Five signal cables, each 6 mm thick, run under a rail cart from the control end to the far end. They need protection from dropped tools and from snagging.

Measure from the cart's middle. Eight cross beams offer flat undersides 63.5 mm wide; the outermost ends 2,205 mm out at each end, and the gaps between them are up to 567 mm. The cables turn away about 2,600 mm out. Sideways there is a free lane from 567 to 610.5 mm off the centre line, between the battery's clamp and some bolt tips. The steel seats that these bolts stand in reach in under the lane, to 596.5 mm off the centre line; their tops lie 44 mm below the beams. Cables are pulled in after painting and may be replaced later. One per cart, 50 a year.

Cables that must be pulled through and replaced want a smooth, closed passage, so this is a round steel tube rather than an open tray.

The lane is 43.5 mm wide. A 38.1 mm tube in it, 590 mm from the centre line, leaves 4 mm sideways to the clamp and 1.5 mm to the bolt tips. It hangs 38.1 mm below the beams, and so clears the seats by 5.9 mm. With a 1.5 mm wall the bore is 35.1 mm, and five 6 mm cables fill only about 15 % of it, which leaves room for pulling.

The tube is 5,000 mm long. It passes the last beam by 295 mm at each end and stops 100 mm before the cables turn. It is sawn square from S235 tube, welded under the eight beams and painted with the frame. No holes or bends are needed. The saw's burr is taken off both ends, and after painting a rubber bush is pressed into each, so that no steel edge cuts the cables as they are pulled.

The part in FreeCAD (millimetres):

```python
"""Signal conduit, along its own axis: x = 0 is its far end, 2500 from the cart's middle, and x runs toward the control end."""

import FreeCAD as App
import Part
from FreeCAD import Vector

CONDUIT_D, CONDUIT_WALL, CONDUIT_END = 38.1, 1.5, 2500
CONDUIT_Y = 590  # off the cart's centre line, between the battery's clamp and the bolt tips
CONDUITS = {"signal": (-CONDUIT_Y, -CONDUIT_END), "battery": (CONDUIT_Y, 250), "motor": (230, 1490)}  # y, and x of the far end, from the cart's middle; only "signal" is this part, the others are separate tubes
length = CONDUIT_END - CONDUITS["signal"][1]

outer = Part.makeCylinder(CONDUIT_D / 2, length, Vector(0, 0, 0), Vector(1, 0, 0))
bore = Part.makeCylinder(CONDUIT_D / 2 - CONDUIT_WALL, length, Vector(0, 0, 0), Vector(1, 0, 0))
tube = outer.cut(bore)

result = tube
Part.show(result)
```
